Two links from a rover's rocking side pods push on the ends of this part, which swings ±7.6° about an upright post and so lets one pod rise as the other falls. From the post's axis and the part's underside, the post offers a 44 mm head with a stub 15.85 mm across and 7 mm high, the links' M10 screws stand 392 mm to each side with their joints 50 mm up, the pods' walls are 415 mm to each side, and the hull's front, 688 mm wide, is 64 mm behind the axis and leans away above. Each link pushes forward with up to 3.5 kN, both at once; a 2 mm sheet guard with a 2 mm inside bend covers front and top, outdoors, and 25 are needed a year.

Both links push the same way, so the bar bends most at the post: 3.5 kN × 392 mm = 1.37 kN·m. I cut it from 25 mm S355 plate, which also gives the link screws a long thread.

A straight 30 mm bar would see 366 MPa there, past its yield of 345 at this thickness. Behind the post I deepen it to 60 mm, which brings the full section to 91 MPa and about 105 MPa where the post's seat and the guard's screw holes weaken it. The extra depth tapers out 330 mm from the axis. Carried to the ends, it would strike the hull at full swing; as drawn, about 3 mm remains.

The length of 816 mm keeps the tips off the pods' walls. Underneath, a 16 mm seat, 8 mm deep, locates the post's stub for welding. The post's head stands 7 mm out in front of the bar, so a weld all round it leaves a bead on the front face, where the guard hangs down to the underside. The head crosses that face over 32 mm, and the bead can stand 7 mm high and run 7 mm past each end, 46 mm in all, which would hold a plain guard off. So I have asked the guard's designer for a notch in its lower edge at the post, 50 mm wide and 8 mm high. The top front edge has a 1.5 mm chamfer to clear the guard's bend.

The part in build123d (millimetres):

```python
"""Differential bar."""

from build123d import *

X, Y, Z = Vector(1, 0, 0), Vector(0, 1, 0), Vector(0, 0, 1)
BOTH = (1, -1)
UP, DOWN = (Align.CENTER, Align.CENTER, Align.MIN), (Align.CENTER, Align.CENTER, Align.MAX)
PITCH = {3: 0.5, 4: 0.7, 5: 0.8, 6: 1, 8: 1.25, 10: 1.5, 12: 1.5, 16: 1.5, 22: 1.5, 40: 1.5}
BAR = (816, 30, 25)
BAR_BACK, BAR_FLAT, BAR_TAPER, BAR_CHAMFER = 45, 40, 330, 1.5  # the bar deepens behind its post
LINK_X = 392
BAR_TOP_SCREWS, BAR_FRONT_SCREWS = (-255, -85, 85, 255), (-340, -170, 40, 170, 340)
STUB_D = 16
STUB_IN = 8


def at(point, out, along=None):
    """A place whose z points along out."""
    return Plane(point, x_dir=along, z_dir=out).location


def under(places, depth):
    """The far ends of fasteners that pass through so much work, facing away from it."""
    return [place * Pos(0, 0, -depth) * Rot(180, 0, 0) for place in places]


def mirrored(half):
    return [*half, *[(-a, b) for a, b in reversed(half)]]


BAR_SCREWS = [*[Pos(x, 3, BAR[2]) for x in BAR_TOP_SCREWS], *[at((x, -BAR[1] / 2, 10), -Y) for x in BAR_FRONT_SCREWS]]


def outline(points, radius=0):
    with BuildSketch() as shape:
        with BuildLine():
            Polyline(*points, close=True)
        make_face()
        if radius:
            fillet(shape.vertices(), radius)
    return shape.sketch


def slab(sketch, plane, start, end, mode=Mode.ADD):
    """Extrudes a sketch between two distances from a plane."""
    extrude(plane.offset(start) * sketch, end - start, dir=plane.z_dir, mode=mode)


def holes(places, diameter, depth):
    with Locations(*places):
        Cylinder(diameter / 2, depth, align=DOWN, mode=Mode.SUBTRACT)


def drilled(places, diameter, depth):
    holes(places, diameter, depth)
    with Locations(*under(places, depth)):
        Cone(diameter / 2, 0, 0.3 * diameter, align=UP, mode=Mode.SUBTRACT)


def tapped(places, size, depth):
    """Blind threads, drilled three pitches deeper."""
    holes(places, size, depth)
    drilled(places, round(size - PITCH[size] + 0.01, 1), depth + 3 * PITCH[size])


def bar_plate():
    with BuildPart() as plate:
        plan = mirrored([(BAR[0] / 2, -BAR[1] / 2), (BAR[0] / 2, BAR[1] / 2), (BAR_TAPER, BAR[1] / 2), (BAR_FLAT, BAR_BACK)])
        slab(outline(plan, 5), Plane.XY, 0, BAR[2])
    return plate.part


with BuildPart() as bar:
    add(bar_plate())
    edge = Vector(-BAR[1] / 2, BAR[2])
    slab(outline([edge, edge + X * BAR_CHAMFER, edge - Y * BAR_CHAMFER]), Plane.YZ, -BAR[0], BAR[0], Mode.SUBTRACT)  # clears the guard's bend
    holes([at((0, 0, 0), -Z)], STUB_D, STUB_IN)
    holes([Pos(side * LINK_X, 0, BAR[2]) for side in BOTH], 10, BAR[2])
    tapped(BAR_SCREWS, 6, 12)

result = bar.part
```
